- Locks a drone's folding arm in two positions; a finger pushes it up from below to release it.
- Heights are from the top of a 2 mm aluminium plate. The plate has two 5.5 mm holes joined by a 3.1 mm slot. The part locks in either hole and must travel along the slot when pressed.
- It slides in a bush in the arm: 5.5 mm bore, from 1 to 7 mm up. Above that is a 7.4 mm bore with its ceiling at 16.5 mm.
- A spring of 4.6 mm outside diameter pushes down from that ceiling: 2 N at 8 mm long, 4 N at 5.5 mm.
- The arm, with this part already captive in it, is lowered onto the plate through one of the holes.
- Side load when locked: 204 N. Outdoors, wet at times.
- 400 a year.

One piece has to fill a hole when locked and pass a narrow slot when pressed, so it is necked. It is turned from 303 stainless, which stands the wet and machines well.

The barrel is 5.46 mm, 0.04 under its hole, and reaches 1.8 mm into the plate. At 204 N its shear is only 9 MPa. Pressed 2.5 mm, the barrel's nose stands 0.7 mm above the plate, and the 2.5 mm stem is free to run in the slot.

The finger pad is 5 mm across: small enough to drop through the 5.5 mm hole at assembly, too large for the slot. It starts 3 mm below the plate, so it is still 0.5 mm clear when fully pressed.

A 7 mm head rests on the bush and keeps the button in the arm. Its 5 mm pocket has its floor at 8.5 mm, which gives the spring its 8 mm.

The model, in build123d:

```python
"""Latch button. The barrel stands in a hole of the lower plate. Pressed up, it leaves only the stem in the plate, and that runs along the slot to the other hole."""

from build123d import *

LATCH_PLAY = 0.04
LATCH_D = 5.5
LATCH_STEM_D = 2.5
LATCH_PAD_D = 5
LATCH_PAD_H = 1.5
LATCH_HEAD_D = 7
LATCH_BORE = 5
LATCH_TIP, LATCH_NOSE, LATCH_SEAT, LATCH_FLOOR, LATCH_TOP = -6.5, -1.8, 7, 8.5, 14  # heights over the lower plate


def half_section(points):
    """A face in the XZ plane to revolve: corners (r, z), or (r, z, fillet)."""
    with BuildSketch() as sketch:
        with BuildLine():
            Polyline([p[:2] for p in points], close=True)
        make_face()
        for r, z, radius in (p for p in points if len(p) == 3):
            fillet(sketch.vertices().sort_by_distance((r, z, 0))[0], radius)
    return Plane.XZ * sketch.sketch


def pillar(d, z0, z1, mode=Mode.ADD):
    """A round boss at each of the current locations."""
    with Locations((0, 0, (z0 + z1) / 2)):
        Cylinder(d / 2, abs(z1 - z0), mode=mode)


def bore(d, z0, z1):
    pillar(d, z0, z1, Mode.SUBTRACT)


LATCH_R = (LATCH_D - LATCH_PLAY) / 2
LATCH_BARREL = [(LATCH_R - 0.3, LATCH_NOSE), (LATCH_R, LATCH_NOSE + 0.3), (LATCH_R, LATCH_SEAT), (LATCH_HEAD_D / 2, LATCH_SEAT)]

pad, head = LATCH_PAD_D / 2, LATCH_HEAD_D / 2
with BuildPart() as button:
    revolve(half_section([
        (0, LATCH_TIP), (pad - 0.4, LATCH_TIP), (pad, LATCH_TIP + 0.4), (pad, LATCH_TIP + LATCH_PAD_H), (LATCH_STEM_D / 2, LATCH_TIP + LATCH_PAD_H),
        (LATCH_STEM_D / 2, LATCH_NOSE), *LATCH_BARREL, (head, LATCH_TOP - 0.4), (head - 0.4, LATCH_TOP), (0, LATCH_TOP)]), Axis.Z)
    bore(LATCH_BORE, LATCH_FLOOR, LATCH_TOP)

result = button.part
```
